A portable magazine stores 15 round sample holders, one above another. It needs an upright to which everything else is fixed.

Datum: x = 0 on the upright's back; z = 0 on top of the foot.

- Holders: 51.5 mm across, 6 high, centres at x 35.5; shelves from z 5.2 to 206.8, 14.4 apart. A holder pushed in by hand may lie up to 0.9 mm too far back and still settle.
- Shelf unit: straddles the upright, 22 mm between its cheeks; M2 screws from both sides at x 4.75, z 9 and every 38, six a side.
- Hanging studs: M4, 7 mm long with the first 1.5 mm relieved, from the back at z 127.5 and 246.5.
- Foot: one M3 from below at x 4.
- Top plate: 17 mm tab, 1.2 thick, z 212 to 222, two M2.5; the top holder must rise past their heads.
- Cap: two M3 from behind at y ±6.8, z 246.
- Full weight: 33 N.
- 120 a year.

Two studs must hold 33 N hanging about 35 mm in front of them. That tips the upright with 1.2 N m, so the upper stud pulls with 1.2 / 0.119 = 10 N. Strength is easy; thread depth sets the thickness. At 8 mm the M4 studs have their full 7 mm in metal, 5.5 mm of it thread, which is plenty for 10 N.

I mill the spine from 6061, 22 mm wide and 251 high, and anodise it. Sheet would be lighter, but could not take twelve M2 screws in its edges.

Two ribs, 2 mm wide, stand 2.5 mm proud along the front edges as far as the top holder. They cradle a holder's rim. One pushed hard against them has its centre at 10.5 + √(25.75² - 9²) = 34.6 mm, 0.9 mm behind its place, so the operator needs no aim.

The top plate's tab lies in a pocket 2 mm deep, which sinks the M2.5 heads toward the spine and lets the top holder rise past them.

The model, in build123d:

```python
"""Magazine spine."""

from collections import namedtuple
from build123d import *

HOLDER_H = 6
TOP_SHELF_Z = 226.3
COMB_W = 29
SPINE_T, SPINE_W, SPINE_TOP = 8, 22, 270.5
CRADLE_X, CRADLE_W = 10.5, 18  # two ribs on the spine: a holder pushed against both still settles on its shelf
FOOT_H = 19.5
FOOT_REACH = 30
TOP_PLATE_Z = 241.5
TAB_H = 10
TAB_SINK, TAB_POCKET_R = 2, 3.5  # the tab lies sunk, so that the top holder rises past its screws
THICK_SHEET = 1.21
STUD_Z, STUD_SPACING = 266, 119
STUD_THREAD = 4
STUD_L = 7
COMB_SCREW_X, COMB_SCREW_Z, COMB_SCREW_PITCH = 4.75, 28.5, 38
UP = (0, 0, 1)
DOWN = (0, 0, -1)
LEFT = (-1, 0, 0)
RIGHT = (1, 0, 0)
BELOW = (Align.CENTER, Align.CENTER, Align.MAX)


def spot(x, y, z, way=UP):
    """A place whose z points out of the work."""
    return Plane(origin=(x, y, z), z_dir=way).location


MAGAZINE_AT = Pos(219.5, 8, 0) * Rot(0, 0, 200)
SPINE_AT = MAGAZINE_AT * Pos(0, 0, FOOT_H)
TOP_PLATE_AT = MAGAZINE_AT * Pos(SPINE_T - TAB_SINK, 0, TOP_PLATE_Z)
CAP = "ISO4762"
SUNK = "ISO10642"
BUTTON = "ISO7380"
Thread = namedtuple("Thread", "pitch core clear head counterbore key")
METRIC = {
    1.6: Thread(0.35, 1.25, 1.8, 3, 3.5, 1.5),
    2: Thread(0.4, 1.6, 2.4, 3.8, 4.3, 1.5),
    2.5: Thread(0.45, 2.05, 2.9, 4.5, 4.9, 2),
    3: Thread(0.5, 2.5, 3.4, 5.5, 6.1, 2.5),
    4: Thread(0.7, 3.3, 4.5, 7, 7.6, 3),
    5: Thread(0.8, 4.2, 5.5, 8.5, 9.2, 4),
    6: Thread(1, 5, 6.6, 10, 11, 5),
    8: Thread(1.25, 6.8, 9, 13, 14, 6),
}
Fixing = namedtuple("Fixing", "standard d length seats")
COMB_SCREWS = Fixing(SUNK, 2, 8, [MAGAZINE_AT * spot(COMB_SCREW_X, s * COMB_W / 2, COMB_SCREW_Z + k * COMB_SCREW_PITCH, (0, s, 0)) for s in (1, -1) for k in range(6)])
FOOT_SCREWS = Fixing(CAP, 3, 16, [MAGAZINE_AT * spot(x, 0, FOOT_H - 11.5, DOWN) for x in (SPINE_T / 2, FOOT_REACH)])
MAG_CAP_SCREWS = Fixing(SUNK, 3, 14, [MAGAZINE_AT * spot(0, s * 6.8, STUD_Z - 0.5, LEFT) for s in (-1, 1)])
TOP_PLATE_SCREWS = Fixing(BUTTON, 2.5, 6, [TOP_PLATE_AT * spot(THICK_SHEET, s * 4.5, -6.5, RIGHT) for s in (-1, 1)])
STUD_SEATS = [MAGAZINE_AT * spot(0, 0, STUD_Z - k * STUD_SPACING, LEFT) for k in (0, 1)]


def seen_from(frame, seats):
    return Locations(*[frame.inverse() * seat for seat in seats])


def bore(d, start, end):
    """A round hole from start to end below the current places."""
    with Locations((0, 0, -start)):
        Cylinder(d / 2, end - start, align=BELOW, mode=Mode.SUBTRACT)


def clear_holes(screws, frame, sunk=0):
    thread = METRIC[screws.d]
    with seen_from(frame, screws.seats):
        bore(thread.clear, -1, screws.length)
        if screws.standard == SUNK:
            Cone(screws.d / 2, 1.12 * screws.d, 0.62 * screws.d, align=BELOW, mode=Mode.SUBTRACT)
        if sunk:
            bore(thread.counterbore, -sunk, 0)


def tap_holes(screws, frame, through=0, only=slice(None)):
    """Blind, with the tap drill's run-out, or on through the wall."""
    thread = METRIC[screws.d]
    with seen_from(frame, screws.seats[only]):
        bore(screws.d, 0, screws.length + (through or 2 * thread.pitch))
        if not through:
            bore(thread.core, 0, screws.length + 4 * thread.pitch)


def block(left, right, front, back, bottom, top, mode=Mode.ADD):
    with Locations((left, front, bottom)):
        Box(right - left, back - front, top - bottom, align=(Align.MIN,) * 3, mode=mode)


with BuildPart() as spine:
    block(0, SPINE_T, -SPINE_W / 2, SPINE_W / 2, 0, SPINE_TOP - FOOT_H)
    block(SPINE_T, CRADLE_X, -SPINE_W / 2, SPINE_W / 2, 0, TOP_SHELF_Z + HOLDER_H - FOOT_H)
    block(SPINE_T, CRADLE_X, -CRADLE_W / 2, CRADLE_W / 2, 0, SPINE_TOP, Mode.SUBTRACT)
    with BuildSketch(Plane.YZ.offset(SPINE_T)):
        with Locations((0, TOP_PLATE_Z - TAB_H / 2 - FOOT_H)):
            RectangleRounded(CRADLE_W, TAB_H + 2 * TAB_POCKET_R, TAB_POCKET_R)
    extrude(amount=-TAB_SINK, mode=Mode.SUBTRACT)
    tap_holes(COMB_SCREWS, SPINE_AT)
    tap_holes(FOOT_SCREWS, SPINE_AT, only=slice(1))
    tap_holes(TOP_PLATE_SCREWS, SPINE_AT, through=4)
    tap_holes(Fixing(CAP, STUD_THREAD, STUD_L, STUD_SEATS), SPINE_AT, through=2)
    clear_holes(MAG_CAP_SCREWS, SPINE_AT)

result = spine.part
```
